Two upright plates form the sides of a press arm, with their inner faces 107 mm apart, and they need a member that ties them together along the top. Measured from the axis of the 24 mm pressure spindle, their upper edges are flat from 270 mm behind to 145 mm in front. The spindle turns freely through this member, and its knob comes down on it at the end of travel. A 60 mm magnet, centred 98 mm in front, needs the space above it open. The nut block's top lies 9 mm below the plates' upper edges. Make 400 a year.

Tying two plates into a stiff arm takes a flat web welded along both edges. I laser-cut it from 4 mm S235 and powder-coat it with the welded arm.

It is 107 mm wide, the full distance between the plates, so it also sets their spacing for welding. It runs from 268 mm behind the spindle to 62 mm in front. The rear end stays on the flat part of the plates' edges. The front end stops 6 mm short of the magnet, whose near side is at 68 mm.

Set flush with the upper edges, the 4 mm thickness leaves 5 mm over the nut block. The spindle hole is 27 mm, so a 24 mm thread has 1.5 mm all round and does not touch if the weld pulls the web a little. The metal round the hole is the knob's lower stop.

The part in CadQuery (millimetres):

```python
"""Arm top."""

import cadquery as cq

LEVER_T = 6
GAP = 1.5
FRAME_Y = 86
PLATE_T = 8
INNER_Y = FRAME_Y - PLATE_T
LEVER_Y = INNER_Y - GAP - LEVER_T / 2
LINK_Y = LEVER_Y - GAP - LEVER_T
ARM_Y = LINK_Y - LEVER_T / 2 - GAP
ARM_IN = ARM_Y - PLATE_T
ARM_TOP_T = 4
ARM_TOP_X = (-268, 62)
SPINDLE_D = 24

top = (
    cq.Workplane("XY")
    .moveTo(sum(ARM_TOP_X) / 2, 0)
    .rect(ARM_TOP_X[1] - ARM_TOP_X[0], 2 * ARM_IN)
    .moveTo(0, 0)
    .circle((SPINDLE_D + 3) / 2)
    .extrude(ARM_TOP_T)
)

result = top
```
